Rinse water has to cross the roof of a washer, from a valve to a pipe that leads down to a gripper-cleaning station: 5 m³/h at 4 bar. Coordinates are x, y, z from the floor at the middle of the machine's front, y to the rear.

- Start: a 48.3 mm weld end at (780, 1980, 2200), facing −x.
- Finish: a 48.3 mm clamp coupling at (−1410, 1600, 1520), facing up.
- In the way: a 76 mm main along x at y 1730, z 2130; two 76 mm ducts at x = ±660, which rise at y 1600 and run back at z 2280; an air line along y 1980, z 2200 from x = −900 outward.
- Supports: the frame can hold the line at x = 1410, beyond the valve, and at x = −1410.

Two machines a year, one pipe each.

A single bent tube avoids elbows and their welds high on the roof. I keep the ends' size, 48.3 × 3.2 mm in 304. At 5 m³/h the water moves at 1 m/s.

The route follows from the obstacles. From the valve the pipe runs level along y 1980 and passes 18 mm under both ducts. At x = −790 it leaves that line, ahead of the air line, and climbs 80 mm on its way forward to y 1600. That carries it over the main with 58 mm to spare. It then runs outward and drops to the coupling.

This takes three right-angle bends, all at 75 mm radius, so one bending tool does them. The shortest leg still has 238 mm straight between bends.

Full of water the pipe weighs 49 N/m. Over the 2.82 m between supports a straight pipe would see about 10 MPa, and the valve, 3.5 kg in the same span, adds 2 MPa. Even twice that, for the offset, is harmless, so it needs no stay in the middle.

CAD program (CadQuery, mm):

```python
"""Roof branch. The origin is the centre of its end at the valve, (780, 1980, 2200) on the machine; the axes are the machine's."""

import math
import cadquery as cq

RIM_Z = 1520
BRANCH_Y = 1980
BRANCH_Z = 2200
CROSSING_Y = 1600
CROSSING_Z = 2280
RINSE_VALVE_X = 780
SERVICE_X = -1410
DN40 = (48.3, 3.2)
BRANCH_RUN = DN40, 75, [(RINSE_VALVE_X, BRANCH_Y, BRANCH_Z), (-790, BRANCH_Y, BRANCH_Z), (-790, CROSSING_Y, CROSSING_Z),
                        (SERVICE_X, CROSSING_Y, CROSSING_Z), (SERVICE_X, CROSSING_Y, RIM_Z)]

(d, wall), radius, corners = BRANCH_RUN
points = [cq.Vector(*p) - cq.Vector(*corners[0]) for p in corners]

edges = []
last = points[0]
for before, corner, after in zip(points, points[1:], points[2:]):
    a, b = (corner - before).normalized(), (after - corner).normalized()
    setback = radius * math.tan(a.getAngle(b) / 2)
    start, end = corner - a * setback, corner + b * setback
    edges.append(cq.Edge.makeLine(last, start))
    edges.append(cq.Edge.makeTangentArc(start, a, end))
    last = end
edges.append(cq.Edge.makeLine(last, points[-1]))
path = cq.Wire.assembleEdges(edges)

result = cq.Workplane("ZY").circle(d / 2).circle(d / 2 - wall).sweep(path)
```
